Design the spring that throws open one folding arm of a quadcopter and holds it open. Datum: hinge axis, x outward, z up, arm open.

- The arm's weight asks for about 49 N mm when it is open and level. The spring should give a clear margin over that.
- Travel: 102° from open to the folding stop, which loads the spring.
- Core on the axis: 8.4 mm across, 11.6 mm long. The spring must never grip it.
- Room round the core: 12 mm along the axis, 7 mm above it, 7.7 mm outward.
- Fixed end: bears up against a bracket edge at x −7, z 7.
- Moving end: pushes outward on the arm's wall at x 7.7, which reaches down to z −6.
- Folding is done by hand. The arm may stay folded for days.
- Quantity: 80 a year.

A torsion spring fits round the core and needs no other part. It is coiled from 1.1 mm spring steel wire with a 10 mm bore, so its outside radius of 6.1 mm fits under the 7 mm limit.

Fitted on the open arm it has 9.19 turns, about 11.9 mm long over the wire. It is coiled 100° short of that, at 8.91 turns. The rate is 206,000 × 1.1⁴ / (64 × 11.1 × 8.91) = 48 N mm a radian.

About 17° is lost as the coil settles against the core. The open arm then gets 48 × 1.45 rad = 69 N mm, and the folding stop 154. The wire's bending stress there is 32 × 154 / (π × 1.1³) = 1,180 MPa, high but usual for spring wire.

Fully wound, the bore shrinks to 11.1 × 8.91 / 9.47 − 1.1 = 9.34 mm, still 0.94 mm wider than the core.

The fixed leg is 10 mm long, to pass the bracket's edge. The moving leg is 7 mm, so its tip stays on the arm's wall.

CAD program (CadQuery, mm):

```python
"""Arm spring."""

from math import cos, radians, sin
import cadquery as cq

WIRE_D = 1.1
COIL_BORE = 10
COILS = 9
COIL_PITCH = 1.17
COIL_R = (COIL_BORE + WIRE_D) / 2
LEG_FIXED, LEG_MOVING, LEG_FIXED_AT, LEG_MOVING_AT = 10, 7, 83, 15  # lengths, and where they leave the coil
COIL_TURN = 360 * COILS + LEG_FIXED_AT - LEG_MOVING_AT
COIL_L = COIL_PITCH * COIL_TURN / 360


def polar(r, angle):
    return r * cos(radians(angle)), r * sin(radians(angle))


def leg(at, length):
    """Root and tip (x, z) of a spring leg that leaves the coil at that angle."""
    root = cq.Vector(*polar(COIL_R, at))
    return root, root + cq.Vector(*polar(length, at - 90))


def spring_tips():
    a, b = leg(LEG_FIXED_AT, -LEG_FIXED)[1], leg(LEG_MOVING_AT, LEG_MOVING)[1]
    return (a.x, -COIL_L / 2, a.y), (b.x, COIL_L / 2, b.y)


fixed, moving = spring_tips()
start = leg(LEG_FIXED_AT, 0)[0]
plane = cq.Plane(origin=(0, -COIL_L / 2, 0), xDir=(start.x, 0, start.y), normal=(0, 1, 0))
coil = cq.Wire.makeHelix(COIL_PITCH, COIL_L, COIL_R).moved(cq.Location(plane))

p = (
    cq.Workplane(cq.Plane(origin=coil.positionAt(0), normal=coil.tangentAt(0)))
    .circle(WIRE_D / 2)
    .sweep(coil, isFrenet=True)
)
ends = p.faces("%PLANE")
leg_fixed = cq.Solid.extrudeLinear(ends.faces("<Y").val(), cq.Vector(fixed) - coil.positionAt(0))
leg_moving = cq.Solid.extrudeLinear(ends.faces(">Y").val(), cq.Vector(moving) - coil.positionAt(1))

result = p.union(cq.Workplane(obj=leg_fixed)).union(cq.Workplane(obj=leg_moving))
```
